The encoder cable leaves our motor through the side of a plastic cover. Your part closes that opening to IP55 and holds the cable. People lift the motor by it: take 30 N of pull, plus push and twist.

Datum: the cover's flat pad, at the middle of its window, outward positive. The pad is 24.2 x 12.6, the window 12.4 x 7. At 9.2 either side, along the pad, are pilot holes for 2.2 x 9.5 screws, inside round recesses 3.9 wide and 0.5 deep. A sheet gasket 1.3 thick lies on the pad and should be squeezed to 1.0.

The cable's jacket is 6.8. Crimped on it is a hexagonal ferrule, 9 across flats and 2.5 long, which rests on the pad. A rubber bush, 9.1 outside, 6.5 inside and 2.2 long, goes round the jacket.

Outward there is 19 mm; across the pad's short side, 7 from the middle. Yearly need: 50,000.

Everything happens along the cable, so I stack the features in that order in one block, 25.2 x 13.6 and 6.1 high, moulded in glass-filled flame-retardant PBT.

Next to the pad is a hexagonal pocket, 9.1 across flats and 1.6 deep. With the 1.0 gap it traps the ferrule with 0.1 play. Twist is stopped by the hexagon. A pull brings the ferrule's corners against the shoulder of the next bore, and a push brings it against the pad, as the window is only 7 high.

That next bore, 8.9 wide and 2.9 deep, squeezes the bush's 1.3 wall to 1.05, about a fifth. A 7.2 hole lets the cable out.

Two studs of 3.8 stand 1.5 below the face: 0.5 enters the pad's recesses and places the block, and the remaining 1.0 sets the gasket's squeeze however hard the screws are driven. Screw heads sink 3 mm. Four blind pockets keep the walls even, and the outside has 1 degree of draft.

The model, in build123d:

```python
"""Encoder outlet. A hexagon holds the ferrule against the cover's pad; behind it the bush has a round seat.
Z = 0 is the block's face, 1 mm outward of the pad; PAD_X and CAP_REACH are counted from the motor's axis."""

from build123d import *

MOULD_DRAFT = 1
COVER_EDGE_R = 0.6
PAD_X = 20.6
CAP_W, CAP_L, CAP_REACH, CAP_R = 25.2, 13.6, 27.7, 1.2
CAP_GASKET_GAP = 1
CAP_STOP_D = 3.8
CAP_STOP_SUNK = 0.5
CAP_X = PAD_X + CAP_GASKET_GAP
CAP_H = CAP_REACH - CAP_X
CAP_SCREW_X = 9.2
CAP_HOLE_D = 2.4
CAP_SEAT_D = 4.5
CAP_SEAT_DEPTH = 3
CAP_POCKET_D, CAP_POCKET_PITCH = 2.6, (13.2, 7.2)  # cored, inside the gasket's band
CABLE_HOLE_D = 7.2
GLAND_SEAT_D = 8.9
GLAND_SEAT_L = 2.9
FERRULE_FLATS, FERRULE_L, FERRULE_PLAY = 9, 2.5, 0.1  # crimped on the jacket, and trapped against pull, push and twist
BASE = (Align.CENTER, Align.CENTER, Align.MIN)
TOP = (Align.CENTER, Align.CENTER, Align.MAX)

trap = FERRULE_L + FERRULE_PLAY - CAP_GASKET_GAP
with BuildPart() as cap:
    with BuildSketch():
        RectangleRounded(CAP_W, CAP_L, CAP_R)
    extrude(amount=CAP_H, taper=MOULD_DRAFT)
    fillet(cap.faces().sort_by(Axis.Z)[-1].edges(), COVER_EDGE_R)
    with GridLocations(2 * CAP_SCREW_X, 0, 2, 1):  # stops that place it on the pad and set the gasket's squeeze
        Cylinder(CAP_STOP_D / 2, CAP_GASKET_GAP + CAP_STOP_SUNK, align=TOP)
    with BuildSketch():
        RegularPolygon((FERRULE_FLATS + FERRULE_PLAY) / 2, 6, major_radius=False)
    extrude(amount=trap, mode=Mode.SUBTRACT)
    Cylinder(GLAND_SEAT_D / 2, trap + GLAND_SEAT_L, align=BASE, mode=Mode.SUBTRACT)
    Hole(CABLE_HOLE_D / 2)
    with BuildSketch():
        with GridLocations(*CAP_POCKET_PITCH, 2, 2):
            Circle(CAP_POCKET_D / 2)
    extrude(amount=trap + GLAND_SEAT_L, taper=MOULD_DRAFT, mode=Mode.SUBTRACT)
    with Locations(Plane.XY.offset(CAP_H)):
        with GridLocations(2 * CAP_SCREW_X, 0, 2, 1):
            CounterBoreHole(CAP_HOLE_D / 2, CAP_SEAT_D / 2, CAP_SEAT_DEPTH)

result = cap.part
```
